Design the last gear and output shaft of a robot vacuum's side-brush drive; 40,000 are needed a year. Measure downward from the motor's mounting face. A 12-tooth nylon pinion, module 0.8 and shifted +0.35, stands 17.6 mm from the axis between 10.6 and 17 mm. It must be slowed 2.67:1. The nylon case offers a 6.1 mm journal hole above the gear, from 2 to 11 mm, and 14 mm of radius round the gear. Below is a bronze bush, 8 mm bore, from 17.2 to 21.2 mm. The brush hub has a 6.1 mm hexagonal socket from 22.2 to 25.6 mm, and a 2.2 mm screw comes up through its floor. Torque is 0.04 N m at 130 rpm, with peaks of 0.3. Dust and hair surround the hub; a felt washer, 8.4 mm bore, fills the gap between bush and hub from 21.2 to 22.2 mm.

Gear and shaft can be one acetal moulding, which runs well against both the nylon pinion and the bronze bush. The ratio gives 32 teeth of module 0.8, shifted -0.35 to match the pinion. At 0.3 N m the tooth force is 0.3 / 0.0128 = 23 N, spread over a 5.5 mm face.

A 5.9 mm journal runs in the case and a 7.92 mm shaft in the bush, so the gear is held on both sides. A collar 11 mm across stops 0.1 mm above the bush and keeps gear and brush from dropping; the case takes upward thrust.

The shaft ends in a 6 mm hexagon, which carries the torque; the screw only holds the hub on. Its pilot hole meets a 3.4 mm core from the other end, so the thick shaft has no solid middle. A 3 mm deep recess lightens the gear and leaves a 2.5 mm web.

The model, in FreeCAD:

```python
"""Brush gear. z runs downward from the motor's face; BRUSH_FACE_Z, BRUSH_HUB_Z and BRUSH_HUB_TOP are heights above the floor."""

import math
import FreeCAD as App
import Part
from FreeCAD import Vector

DRAFT = 0.6
PILOT_S = 1.7
BRUSH_GEAR = (32, 0.8)
SHIFT, BACKLASH = 0.35, 0.2  # in modules
OUTPUT_LEVELS = (11.2, 16.7)
CASE_DEPTH = 17.2
SHAFT_D = 8
HEX_AF = 6
BRUSH_FACE_Z = 32.2
BRUSH_HUB_Z = 5
BRUSH_HUB_TOP = 10


def sin(a):
    return math.sin(math.radians(a))


def cos(a):
    return math.cos(math.radians(a))


def polar(r, angle, z):
    return Vector(r * cos(angle), r * sin(angle), z)


def hexagon(across, z):
    corners = [polar(across / 2 / cos(30), 60 * k, z) for k in range(6)]
    return Part.makePolygon(corners + corners[:1])


def gear(size, shift, z):
    """Involute teeth of 20 degrees, the first on +x."""
    teeth, m = size
    pitch = teeth * m / 2
    base, tip, root = pitch * cos(20), pitch + m * (0.95 + shift), pitch - m * (1.25 - shift)

    def involute(r):
        return math.degrees(math.tan(math.acos(base / r)) - math.acos(base / r))

    def half(r):
        return math.degrees((math.pi / 2 + 2 * shift * sin(20) / cos(20) - BACKLASH / 2) / teeth) + involute(pitch) - involute(max(r, base))

    def at(k, r, way):
        return polar(r, k * 360 / teeth + way * half(r), z)

    flank = (root, (max(root, base) + tip) / 2, tip)
    edges = []
    for k in range(teeth):
        edges += [
            Part.Arc(*[at(k, r, -1) for r in flank]).toShape(),
            Part.LineSegment(at(k, tip, -1), at(k, tip, 1)).toShape(),
            Part.Arc(*[at(k, r, 1) for r in flank[::-1]]).toShape(),
            Part.LineSegment(at(k, root, 1), at(k + 1, root, -1)).toShape(),
        ]
    return Part.Face(Part.Wire(edges))


def turned(*profile):
    """Revolves a profile (r, z) about the z axis."""
    points = [Vector(r, 0, z) for r, z in profile]
    face = Part.Face(Part.makePolygon(points + points[:1]))
    return face.revolve(Vector(0, 0, 0), Vector(0, 0, 1), 360)


def pilot(d, z0, z1):
    """Pilot hole for a thread-forming screw, with a lead-in at z0."""
    lead = z0 + math.copysign(0.4, z1 - z0)
    return turned((0, z0), (d / 2 + 0.3, z0), (d / 2 + 0.04, lead), (leaning(d / 2 + 0.04, 0, abs(z1 - z0)), z1), (0, z1))


def leaning(r, z0, z):
    """The radius at height z of a drafted wall that has radius r at z0 and narrows upward."""
    return r - (z - z0) * sin(DRAFT) / cos(DRAFT)


BRUSH_HEX = (BRUSH_FACE_Z - BRUSH_HUB_TOP, BRUSH_FACE_Z - BRUSH_HUB_Z - 1.6)

low, top = OUTPUT_LEVELS
wheel = gear(BRUSH_GEAR, -SHIFT, low).extrude(Vector(0, 0, top - low))
wheel = wheel.cut(turned((4, low), (9.2, low), (9, low + 3), (4.1, low + 3)))

hub = turned(
    (0, low - 4), (2.6, low - 4), (2.95, low - 3.6), (2.95, low), (4, low), (4, top),
    (5.5, top), (5.5, CASE_DEPTH - 0.1), (SHAFT_D / 2 - 0.04, CASE_DEPTH - 0.1),
    (SHAFT_D / 2 - 0.04, BRUSH_HEX[0] - 0.4), (3.6, BRUSH_HEX[0]), (0, BRUSH_HEX[0]),
)
hex_end = Part.makeLoft([
    hexagon(HEX_AF, BRUSH_HEX[0]),
    hexagon(2 * leaning(HEX_AF / 2, *BRUSH_HEX), BRUSH_HEX[1]),
], True, True)
wheel = wheel.fuse(hub).fuse(hex_end).removeSplitter()

pocket = Part.makeCone(3.4 / 2, leaning(3.4 / 2, low - 4, 19), 19 - (low - 4), Vector(0, 0, low - 4))
wheel = wheel.cut(pocket)
wheel = wheel.cut(pilot(PILOT_S, BRUSH_HEX[1], 18.9))

result = wheel
Part.show(result)
```
